Five a year: the piece that hangs a robot's arm from its swing joint. Datum: the joint's vertical axis, and the lower face of its fixed housing, z down, in mm.

A steel hub, 25 across, turns with the arm and ends at z 3. In its end face, on a 16 circle, are three M4 threads and, between them, three 4 mm dowels that stand 3.2 out, 2.8 of it full width; their places scatter by ±0.02. A loose spacer ring round the hub, 30 across, turns with it and ends at z 1; this piece must hold it up. The arm's shoulder begins at z 9 with an end face of 70 × 100 and M4 threads on 40 × 86. The shoulder goes on last, and a driver can then come only from above. The housing, 68 across at its lower end, must never be touched, nor the fixed covers that are put round it afterwards, with their undersides at z -1.

A fixed switch above looks for a 6 × 3 magnet, 44 from the axis on the long centreline. Loads: 34 N m about the axis at peak, 15 N m of tilt, 70 N down. Indoors.

Housing and shoulder leave 9 mm, and the housing needs a gap, so the flange is 8 mm thick with 1 mm free above it, but for the spacer ring, which rests on it. It takes the shoulder's outline, 70 × 100 mm. I mill it from 6061-T6 on both faces, because screws enter from both sides.

A pocket of 25.04 mm, 2 mm deep, centres the hub. Three M4 screws go up into it from below before the shoulder covers them. Four more go down from above into the shoulder. All are countersunk: one set would otherwise scrape the covers, the other hold off the shoulder.

If the screws' grip gave nothing, each dowel would take 34 / 0.008 / 3 = 1,420 N, or 1,420 / (4 × 2.8) = 127 MPa on the aluminium, about half its yield. The dowel holes are 4.03 mm, so the scatter seldom jams them, and 3.6 mm deep, so the hub seats before the dowels touch bottom.

The magnet is glued in a 6.1 mm pocket, flush with the upper face.

The model, in CadQuery:

```python
"""Shoulder flange."""

import cadquery as cq

M4_CLEAR = 4.5
SUNK_HEAD = 2.24  # head over thread diameter, ISO 10642
SLIP = 0.04  # play on the diameter of a fit that slides or is glued
LEAD_IN = 0.5
SWITCH_MAGNET = (6, 3)
HOME_R = 44
LINK_W, CHEEK_GAP, CHEEK_T = 100, 1, 8
SHOULDER_R = 35
FLANGE_SCREWS = (86, 40)
HUB_PILOT = 2
DOWEL_D = 4
DOWEL_PLAY = 0.03
ROLLER_BORE = 25
OUT_PCD = 16

M4_HEAD = SUNK_HEAD * 4

# plate
flange = (
    cq.Workplane("XY", origin=(0, 0, CHEEK_GAP))
    .rect(2 * SHOULDER_R, LINK_W)
    .extrude(CHEEK_T)
    .edges("|Z")
    .fillet(2)
)

# flange screws, sunk from below
flange = (
    flange.faces("<Z")
    .workplane(origin=(0, 0, CHEEK_GAP))
    .rarray(FLANGE_SCREWS[1], FLANGE_SCREWS[0], 2, 2)
    .cskHole(M4_CLEAR, M4_HEAD, 90)
)

# pocket of the home magnet
underside = cq.Workplane("XY", origin=(0, 0, CHEEK_GAP))
flange = (
    flange.copyWorkplane(underside)
    .pushPoints([(0, HOME_R)])
    .circle((SWITCH_MAGNET[0] + 0.1) / 2)
    .cutBlind(SWITCH_MAGNET[1])
)

# hub seat with its lead-in
flange = (
    flange.copyWorkplane(underside)
    .pushPoints([(0, 0)])
    .circle((ROLLER_BORE + SLIP) / 2)
    .cutBlind(HUB_PILOT)
    .faces("<Z")
    .edges(cq.selectors.RadiusNthSelector(-1))
    .chamfer(LEAD_IN)
)

# output screws, sunk from above
flange = (
    flange.faces(">Z")
    .workplane(origin=(0, 0, CHEEK_GAP + CHEEK_T))
    .polarArray(OUT_PCD / 2, 60, 360, 3)
    .cskHole(M4_CLEAR, M4_HEAD, 90)
)

# output dowels, from the floor of the seat
flange = (
    flange.copyWorkplane(cq.Workplane("XY", origin=(0, 0, CHEEK_GAP + HUB_PILOT)))
    .polarArray(OUT_PCD / 2, 0, 360, 3)
    .circle((DOWEL_D + DOWEL_PLAY) / 2)
    .cutBlind(3.6)
)

result = flange
```
